A small cylinder swings the saw bar of a harvester head. Its fixed end needs an anchor on the wall of the saw box, and there is room for support on one side of its eye only.

The wall is 8 mm steel and upright. The pin is 20 mm, upright, 53 mm from the wall's face. The eye is 20 mm long. Above the eye's upper face there are 31 mm up to a floor plate, which has an opening over the pin. Leave 1 mm between eye and anchor.

The cylinder lies nearly parallel to the wall. It has a 32 mm bore, and at 25 MPa it can push with 20 kN if the bar jams on its way home. Oil, sawdust and snow collect here. Quantity: 120 a year.

A fork is ruled out, so one lug carries the pin overhung. The eye's middle lies 21 mm below the lug's, and the push therefore both bends and twists it.

I take 20 mm S355 plate. At the foot, 48 mm wide, bending is 20,100 x 53 / 7,680 = 139 MPa. The twist of 20.1 kN x 21 mm adds about 85 MPa of shear, and together they come to about 200 MPa. A 10 mm plate would double the bending alone to 278 MPa, before the twist.

The thickness also gives the overhung pin a long seat. With 1 mm of play the lug ends 10 mm under the floor plate, which leaves room for the pin's head. The end is a 22 mm radius, with 12 mm of metal round the hole. The lug is laser-cut, and its hole is reamed after welding.

The model, in build123d:

```python
"""Saw lug.

The pin's axis is z, and the wall's face lies at x = -reach. The lug stands on z = 0, and the eye's upper face is 1 mm below that.
"""

import math
from build123d import *

WALL_T = 8
LUG_T = 20
BOX_WALL = [(-284, 410), (-284, 490), (-40, 490), (188, 240), (272, 28), (272, -242), (90, -242)]
LINK_PIN = 20
LINK_END = 22
SAW_ANCHOR = (118, 232)


def polar(radius, angle, about=(0, 0)):
    return about[0] + radius * math.cos(math.radians(angle)), about[1] + radius * math.sin(math.radians(angle))


def bearing(a, b):
    return math.degrees(math.atan2(b[1] - a[1], b[0] - a[0]))


def closed(bends):
    """A face from points and three-point arcs, joined by straight lines."""
    edges = []
    for this, following in zip(bends, [*bends[1:], bends[0]]):
        if len(this) == 3:
            edges.append(Edge.make_three_point_arc(*this))
        if math.dist(this[-1], following[0]) > 1e-6:
            edges.append(Edge.make_line(this[-1], following[0]))
    face = Face(Wire(edges))
    return face if face.normal_at().Z > 0 else Face(Wire([e.reversed() for e in reversed(edges)]))


def outline(corners):
    """A face through corners, each rounded by its radius."""
    bends = []
    for before, p, after in zip([corners[-1], *corners], corners, [*corners[1:], corners[0]]):
        if len(p) < 3:
            bends.append([p])
            continue
        way = bearing(before, p)
        turn = (bearing(p, after) - way + 180) % 360 - 180
        start = polar(-p[2] * math.tan(math.radians(abs(turn) / 2)), way, p)
        square = math.copysign(90, turn)
        centre = polar(p[2], way + square, start)
        bends.append([polar(p[2], way - square + turn * k / 2, centre) for k in range(3)])
    return closed(bends)


def holes(diameter, *places):
    """Cuts round holes in the sketch at hand."""
    with Locations(*[tuple(p[:2]) for p in places]):
        Circle(diameter / 2, mode=Mode.SUBTRACT)


SAW_LUG_ANGLE = bearing(BOX_WALL[2], BOX_WALL[3]) - 90
SAW_LUG_REACH = math.dist(BOX_WALL[2], SAW_ANCHOR) * math.cos(math.radians(bearing(BOX_WALL[2], SAW_ANCHOR) - SAW_LUG_ANGLE)) - WALL_T / 2
reach = SAW_LUG_REACH
foot = 24
end = LINK_END
pin = LINK_PIN
t = LUG_T

with BuildPart() as lug:
    with BuildSketch():
        add(outline([(-reach, -foot), (0, -end), (0, end), (-reach, foot)]))
        Circle(end)
        holes(pin, (0, 0))
    extrude(amount=t)

result = lug.part
```
